A water outlet pipe on a firefighting robot needs support where crews pull on the hose. The pipe is stainless, 48.3 mm in diameter, and runs level with its axis 77 mm above an 8 mm aluminium plate, which can be tapped where needed. Between its last elbow and the cover's wall 100 mm of straight pipe is free for the support. A firefighter who drags the hose pulls outward along the pipe with up to 500 N. The pipework is welded as a unit before it goes onto the plate. Water and foam agent reach it; 60 are made a year.

The pull acts 77 mm above the plate, so the support is a bracket in bending. It is welded to the pipe, which calls for the same 304 stainless.

I cut it from 5 mm sheet and fold it once into an angle, 88 mm wide, with a 50 mm foot. The upright ends at the pipe's axis in a half-round saddle of 48.4 mm. The pipe lies in it for welding, and the bracket can be offered up from below.

If the bracket takes the whole pull, 500 N × 77 mm = 38.5 N·m bends a section of 88 x 5 mm: 105 MPa, about half of the yield. Two M6 screws, 68 mm apart, hold the foot to the plate. They stand 35 mm from the upright's outer face, where a key reaches them.

CAD program (build123d, mm):

```python
"""Outlet stay. It takes the pull of a hose on the outlet"""

import math
from build123d import *

X, Y, Z = Vector(1, 0, 0), Vector(0, 1, 0), Vector(0, 0, 1)
CLEARANCE = {3: 3.4, 4: 4.5, 5: 5.5, 6: 6.6, 8: 9, 10: 11, 12: 13.5, 16: 18}  # ISO 273 medium, save M16, which has 17.5 there
DECK_TOP = 405
PLATE_T = 8
PLATE_TOP = DECK_TOP + PLATE_T
BRANCH = (48.3, 2.6, 38.1)
BRANCH_Z = 490
STAY_SCREWS = [(35, -34), (35, 34)]
PEDESTAL_T = 5


def tan(angle):
    return math.tan(math.radians(angle))


def at(origin, z=Z, x=None):
    """A place whose z axis points along z."""
    z = Vector(z).normalized()
    return Plane(origin=origin, z_dir=z, x_dir=x or (Y if abs(z.X) > 0.999 else X - z * z.X)).location


def grid(points, z=0, way=Z):
    return [at((x, y, z), way) for x, y in points]


def within(place, places, lift=0):
    return [place * p * Pos(0, 0, lift) for p in places]


def lifted(places, lift):
    return within(Location(), places, lift)


def boss(places, d, length, mode=Mode.ADD):
    with Locations(*places):
        Cylinder(d / 2, length, align=(Align.CENTER, Align.CENTER, Align.MIN), mode=mode)


def bore(places, d, depth):
    boss(lifted(places, -depth), d, depth, Mode.SUBTRACT)


def sides_of(facet):
    return list(zip(facet, facet[1:] + facet[:1]))


def normal_of(facet):
    return sum((Vector(a).cross(Vector(b)) for a, b in sides_of(facet)), Vector()).normalized()


def wound(facets, out):
    """The facets, all anticlockwise from outside; the first one looks toward out."""
    done = {0: facets[0] if normal_of(facets[0]).dot(out) > 0 else facets[0][::-1]}
    while len(done) < len(facets):
        known = {side for f in done.values() for side in sides_of(f)}
        k = next(k for k, f in enumerate(facets) if k not in done and known & {*sides_of(f), *sides_of(f[::-1])})
        done[k] = facets[k][::-1] if known & set(sides_of(facets[k])) else facets[k]
    return [done[k] for k in range(len(facets))]


def folded(t, r, out, facets, beside=(), corner=3, seam=0.2, relief=0):
    """Folded sheet from its outer facets. Each is bent off the first earlier facet that shares a side with it.
    Other shared sides, also those with the facets beside, are corner seams for welding. Two bends stop short of their corner by the relief."""
    every = wound([*facets, *beside], out)
    owner = {side: k for k, f in enumerate(every) for side in sides_of(f)}
    parent = [min((owner[b, a] for a, b in sides_of(f) if (b, a) in owner), default=0) for f in every[:len(facets)]]
    solids, bends = [], {}
    for k, facet in enumerate(every[:len(facets)]):
        normal, lines = normal_of(facet), []
        for a, b in sides_of(facet):
            other, way, back = owner.get((b, a)), (Vector(b) - Vector(a)).normalized(), 0
            bent = other is not None and other < len(facets) and parent[max(k, other)] == min(k, other)
            angle = 0 if other is None else math.degrees(math.atan2(normal.cross(normal_of(every[other])).dot(way), normal.dot(normal_of(every[other]))))
            if other is not None:
                back = (r * bent + t * (angle > 0)) * tan(abs(angle) / 2) + (0 if bent else seam if other < len(facets) else 0.03)
            lines.append((Vector(a), way, normal.cross(way) * back, other, angle if bent else None))
        ends = []
        for (_, way0, in0, _, bend0), (a, way1, in1, _, bend1) in zip(lines[-1:] + lines, lines):
            cross, shift = way0.cross(way1).dot(normal), (in1 - in0).cross(way1).dot(normal)
            ends.append([a + in0 + way0 * (shift / cross)] if abs(shift) < 8 * abs(cross) - 1e-6 or way0.dot(way1) < 0.9 else [a + in0, a + in1])
            if relief and bend0 and bend1:
                ends[-1] = [ends[-1][0] - way0 * relief, ends[-1][-1] + way1 * relief]
        points = [p for pair in ends for p in (pair if (pair[0] - pair[-1]).length > 1e-4 else pair[:1])]
        face = Face(Wire.make_polygon(points))
        free = [pair[0] for pair, before, after in zip(ends, lines[-1:] + lines, lines) if before[3] is None and after[3] is None]
        if corner and free:
            face = face.fillet_2d(corner, [v for v in face.vertices() if any((Vector(v) - p).length < 1e-4 for p in free)])
        solids.append(Solid.extrude(face, normal * -t))
        for i, (a, way, _, other, angle) in enumerate(lines):
            if angle is not None:
                bends.setdefault(max(k, other), []).append((ends[i][-1], ends[(i + 1) % len(ends)][0], way, normal, angle))
    for (p, q, way, normal, angle), (u, v, *_) in bends.values():
        p, q = p + way * max(0, (v - p).dot(way)), q + way * min(0, (u - q).dot(way))
        edge = Face(Wire.make_polygon([p, q, q - normal * t, p - normal * t]))
        solids.append(Solid.revolve(edge, abs(angle), Axis(p - normal * (r + t), way) if angle > 0 else Axis(p + normal * r, -way)))
    return solids[0].fuse(*solids[1:], tol=1e-4).clean()


def strip(profile, x0, x1):
    """The facets of a sheet with one profile (y, z) from x0 to x1."""
    return [[(x0, *a), (x1, *a), (x1, *b), (x0, *b)] for a, b in zip(profile, profile[1:])]


rise, w = BRANCH_Z - PLATE_TOP, 44
with BuildPart() as part:
    add(folded(PEDESTAL_T, 7, -X, [[(x, y, z) for y, x, z in facet] for facet in strip([(0, rise), (0, 0), (50, 0)], -w, w)], corner=5))
    bore([at((PEDESTAL_T, 0, rise), X)], BRANCH[0] + 0.1, PEDESTAL_T)
    bore(grid(STAY_SCREWS, PEDESTAL_T), CLEARANCE[6], PEDESTAL_T)

result = part.part
```
